- Keeps splashes out of a prosthetic palm where a plug-in finger stands in its socket.
- Datum: the knuckle's frame, x across the finger, y to the back of the hand.
- The finger's foot is flat: 13 mm wide at the front, 14.5 mm from y 2.5 on, reaching from y -3 to 16.5, with front corners of 2 mm radius and rear ones of 1.5. The socket is 0.2 mm larger all round.
- When the finger is locked, a hard ledge leaves a 1 mm gap under the foot. The ledge is 11.4 mm wide.
- Inside the seal lie electrical contacts and a motor well, whose mouth is 11.9 mm across and centred at y 9.7.
- A small clip and one screw draw the finger down, so little force is available.
- The finger is pulled out for service and put back. The seal stays in the socket.
- 400 a year.

Little closing force means a soft seal: closed-cell foam, which takes up no water through a cut edge. Sheet 1.5 mm thick is squeezed by a third in the 1 mm gap. The ledge sets that squeeze, so the locking screw can't crush the foam.

The seal is one closed frame round the whole foot, which keeps both the contacts and the motor well inside a single line. Its outer edge is 0.1 mm outside the foot, halfway into the socket's play, so it drops in and is held in place by the walls.

The frame can't stop water that comes through the finger itself. The fingertip sensor's lead, 0.6 mm thick, comes down a 2 mm hole from the top of the finger's housing, and that hole opens under the foot, inside the frame. Left open, it would let splashes reach the contacts past the seal. The finger's designer is therefore asked to have it filled with soft sealant round the lead before the finger is fitted, over the first 5 mm below the groove by which the lead enters it. There the sealant keeps the rest of the hole dry, stays clear of the foot's face and comes out with the finger. The frame needs no change for it.

The frame is 1.4 mm wide. At the sides that leaves 11.9 mm between its inner edges, just the mouth of the well, and clears the ledge by 0.25 mm. At the rear the frame overhangs the mouth by about 0.45 mm; the rest of its width lies on the floor. A laser cuts such a narrow frame from flat sheet without a die. It is glued to the socket's floor.

The model, in CadQuery:

```python
"""Module seal. x and y are the knuckle's; z = 0 is the socket's floor, 27 mm below the knuckle."""

import cadquery as cq

HOUSING_W = 14.5
HOUSING_FRONT_W = 13
HOUSING_FRONT = -3
HOUSING_BACK = 16.5
HOUSING_BEVEL, HOUSING_FRONT_R, HOUSING_BACK_R = (0.5, 2.5), 2, 1.5
GASKET_T = 1.5
SOCKET_PLAY = 0.2
SEAL_W = 1.4


def housing_section(grow=0):
    front, back = HOUSING_FRONT_W / 2 + grow, HOUSING_W / 2 + grow
    half = [(front, HOUSING_FRONT - grow), (front, HOUSING_BEVEL[0]), (back, HOUSING_BEVEL[1]), (back, HOUSING_BACK + grow)]
    return (
        cq.Workplane("XY")
        .polyline(half + [(-x, y) for x, y in reversed(half)])
        .close()
        .extrude(GASKET_T)
        .edges("|Z and <Y")
        .fillet(HOUSING_FRONT_R + grow)
        .edges("|Z and >Y")
        .fillet(HOUSING_BACK_R + grow)
    )


def make_module_seal():
    return housing_section(SOCKET_PLAY / 2).cut(housing_section(SOCKET_PLAY / 2 - SEAL_W))


result = make_module_seal()
```
